- Underside lid of a drone's motor pod. The motor's controller is mounted on it and has no other way to lose its heat, roughly 30 W.
- Datum: the pod's axis, x pointing away from the aircraft.
- Pod rim: 86 mm outside, four M3 threads on a 77 mm circle at 45° to x. A rubber seal in the rim stands 0.2 mm proud of the metal.
- Controller: 38 × 50 mm flat base centred at x = 2, M3 threads at (2, ±16). It is bedded on the lid in heat-conducting silicone, which also closes its screws' holes against water.
- A lamp with an M12 thread and an 18 mm flange shines down at x = −29. Its own gasket seals it to the lid.
- On some pods a plate with a 64 mm round opening bears on the lid from below; it is cut away round the lamp.
- Spray from all sides, IP65.
- Four per aircraft, so 240 a year.

The lid is also the heat sink, which settles the material: 6061-T6, milled from one piece so that no joint stands between lid and fins. The fins and holes come from one side, and the sealing face from the other.

The disc is 86 mm wide and 3 mm thick. Its inner face is flat, so it presses the seal down until metal meets metal, and the pod's wall takes heat as well.

Eight fins, 2 mm thick and 6 mm deep, add about 43 cm² to the disc's 58 cm². They keep within a 62 mm circle, so the plate with the 64 mm opening passes round them. At 8 mm pitch the gaps are 6 mm, and the controller's screws at y = ±16 fall in the middle of two gaps, where a 5.7 mm M3 head just fits.

The fins stop round a 22 mm circle at the lamp, whose hole is 12.3 mm. The temperature at full load is still to be tested.

CAD program (build123d, mm):

```python
"""Pod cover."""

from math import cos, radians, sin
from build123d import *

CLEARANCE = {3: 3.4, 4: 4.5, 5: 5.5, 6: 6.6}
POD_D = 86
COVER, COVER_EDGE = 3, 1.5
COVER_CIRCLE = 77
FIN, FIN_HEIGHT, FIN_PITCH, FINS, FIN_FIELD_D, LAMP_ROOM = 2, 6, 8, 8, 62, 22  # the controller's heat sink
LAMP_REACH = 29
LAMP_HOLE = 12.3
ESC_SHIFT = 2
ESC_SCREW = 16
UP = (Align.CENTER, Align.CENTER, Align.MIN)
SIDES = (1, -1)


def polar(r, angle):
    return r * cos(radians(angle)), r * sin(radians(angle))


COVER_HOLES = [polar(COVER_CIRCLE / 2, a) for a in (45, 135, 225, 315)]
ESC_HOLES = [(ESC_SHIFT, side * ESC_SCREW) for side in SIDES]

with BuildPart() as cover:
    Cylinder(POD_D / 2, COVER, align=UP)
    chamfer(cover.faces().sort_by(Axis.Z)[0].edges(), COVER_EDGE)
    with BuildSketch():
        with GridLocations(0, FIN_PITCH, 1, FINS):
            Rectangle(FIN_FIELD_D, FIN)
        Circle(FIN_FIELD_D / 2, mode=Mode.INTERSECT)
        with Locations((-LAMP_REACH, 0)):
            Circle(LAMP_ROOM / 2, mode=Mode.SUBTRACT)
    extrude(amount=-FIN_HEIGHT)
    with Locations(*COVER_HOLES, *ESC_HOLES):
        Hole(CLEARANCE[3] / 2)
    with Locations((-LAMP_REACH, 0)):
        Hole(LAMP_HOLE / 2)

result = cover.part
```
